A push-pull link has to turn the butterfly shaft of a motorcycle air cleaner, and this piece joins the two. Datum: the link's pivot axis, with height zero at your underside.

The link is a steel strip, 7 mm wide and 1.52 mm thick, centred at height 2.8 mm. It turns on a 3 mm rivet, and its body swings from 83° to 152° from +x. A short finger beyond the rivet passes on the −y side. The shaft is 9.5 mm across, parallel to the rivet, with its axis at x 16.8, y 7.5. It has an M2 tapped cross hole along x at height 4.75 mm. Owners fit the piece to the shaft from the side with a screwdriver.

The link brings up to 43 N, nearly along y, and the shaft then resists with 0.68 N·m. Expect damp, oil mist and vibration. Annual need: 10,000.

Fitting from the side rules out a closed ring, so the shaft lies in an open saddle that wraps about 127° of it. The M2 screw passes a 2.3 mm hole and pulls the two together. If the saddle slips, the screw carries 0.68 N·m / 4.75 mm = 143 N, so it must be done up firmly.

The other end is a fork, which loads the rivet evenly from both sides. Its gap is 1.8 mm at the root and widens outward for the mould's slide.

I mould it in PA6-GF30. The arm is 5.6 mm high and the saddle block 9.5 mm, for a longer seat on the shaft. A slot in the arm and a pocket under the block bring most walls there to between 1 and 2 mm. Above the pocket the block stays solid, up to 4.8 mm thick between the screw's head and the saddle, so the gate belongs there, to pack it against sinks and voids. The arm's weakest section is where it meets the block: 43 N × 7.2 mm / 17 mm³ = 18 MPa.

Fork, slot and screw hole all run along x, so two opposed slides form them.

CAD program (CadQuery, mm):

```python
"""Lever."""

import math
import cadquery as cq

DRAFT = 0.5
SLOPE = math.tan(math.radians(DRAFT))
RIVET_D = 3
RIVET_SLIP = 0.1
ARM_H, NOSE_R, FORK_GAP, FORK_ROOT, FORK_RAKE = 5.6, 3.1, 1.8, 4.4, 12
LEVER_H, LEVER_L, FRONT_RAKE, LEVER_BACK, JAW_X = 9.5, 14.7, 10, 14.8, 11.5
SADDLE_AT, SADDLE_D = (16.8, 7.5), 9.5  # for a butterfly shaft of 3/8 inch
BLOCK_X, BLOCK_FLANK, BLOCK_BLEND = 7.2, 68, 2
SHAFT_SCREW_HOLE = 2.3
CORING_X, CORING_BACK = 6.2, 1.5
POCKET_AT, POCKET = (9.6, 7), (2.4, 7.6, 2.7)  # cores out the block from below

SLOT_L = 2 * LEVER_L
SLOT_FLARE = SLOT_L * math.tan(math.radians(2 * DRAFT))


def polar(radius, degrees):
    return radius * math.cos(math.radians(degrees)), radius * math.sin(math.radians(degrees))


def fork_slot():
    """The gap of the lever's fork; it widens straight toward -x, and only its root is raked."""
    near = (FORK_GAP - 4 * SLOPE * (BLOCK_X - FORK_ROOT)) / 2
    far = near + SLOT_FLARE
    reach = 2 * NOSE_R
    rake = reach * math.tan(math.radians(FORK_RAKE))
    gap = (
        cq.Workplane("XZ", origin=(BLOCK_X, 0, ARM_H / 2))
        .polyline([(0, -near), (0, near), (-SLOT_L, far), (-SLOT_L, -far)])
        .close()
        .extrude(reach, both=True)
    )
    root = (
        cq.Workplane("XY")
        .polyline([(FORK_ROOT - rake, -reach), (FORK_ROOT + rake, reach),
                   (-LEVER_L, reach), (-LEVER_L, -reach)])
        .close()
        .extrude(ARM_H)
    )
    return gap.intersect(root)


def coring_slot():
    """The slot that cores out the lever's arm; it opens toward +x and the front."""
    return (
        cq.Workplane("YZ", origin=(CORING_X, CORING_BACK - NOSE_R, ARM_H / 2))
        .rect(2 * NOSE_R, FORK_GAP)
        .workplane(offset=SLOT_L)
        .rect(2 * NOSE_R + 2 * SLOT_FLARE, FORK_GAP + 2 * SLOT_FLARE)
        .loft(ruled=True)
    )


saddle_y = SADDLE_AT[1]
block_w = 2 * (saddle_y - NOSE_R)
nose_end = polar(NOSE_R, FRONT_RAKE - 90)
front_y = nose_end[1] + (LEVER_L - nose_end[0]) * math.tan(math.radians(FRONT_RAKE))

# arm and block
lever = (
    cq.Workplane("XY")
    .moveTo(LEVER_L, NOSE_R + block_w)
    .lineTo(BLOCK_X, NOSE_R + block_w)
    .lineTo(BLOCK_X, NOSE_R + BLOCK_BLEND)
    .tangentArcPoint((-BLOCK_BLEND, -BLOCK_BLEND))
    .lineTo(0, NOSE_R)
    .threePointArc((-NOSE_R, 0), nose_end)
    .lineTo(LEVER_L, front_y)
    .close()
    .extrude(LEVER_H, taper=DRAFT)
)

# jaw
jaw = (
    cq.Workplane("XY")
    .moveTo(JAW_X, saddle_y)
    .rect(LEVER_L - JAW_X, LEVER_BACK - saddle_y, centered=False)
    .extrude(LEVER_H, taper=DRAFT)
)
lever = lever.union(jaw)

# leaves the arm, and the block with sloping flanks
block_h = LEVER_H - ARM_H
block_top = block_w - 2 * block_h / math.tan(math.radians(BLOCK_FLANK))
side = LEVER_BACK + NOSE_R
above_arm = (
    cq.Workplane("YZ", origin=(JAW_X + SLOPE * LEVER_H, saddle_y, ARM_H))
    .polyline([(-side, 0), (-block_w / 2, 0), (-block_top / 2, block_h),
               (block_top / 2, block_h), (block_w / 2, 0), (side, 0),
               (side, LEVER_H), (-side, LEVER_H)])
    .close()
    .extrude(-2 * LEVER_L)
)
lever = lever.cut(above_arm)

saddle = cq.Solid.makeCone(
    SADDLE_D / 2, SADDLE_D / 2 + SLOPE * LEVER_H, LEVER_H, pnt=cq.Vector(*SADDLE_AT, 0)
)
pocket = cq.Workplane("XY", origin=(*POCKET_AT, 0)).box(*POCKET, centered=(True, True, False))
rivet_hole = cq.Workplane("XY").circle((RIVET_D + RIVET_SLIP) / 2).extrude(ARM_H)
# for the screw into the butterfly shaft
screw_hole = (
    cq.Workplane("YZ", origin=(0, saddle_y, LEVER_H / 2))
    .circle(SHAFT_SCREW_HOLE / 2)
    .extrude(LEVER_L)
)

result = (
    lever.cut(cq.Workplane(obj=saddle))
    .cut(pocket)
    .cut(fork_slot())
    .cut(coring_slot())
    .cut(rivet_hole)
    .cut(screw_hole)
)
```
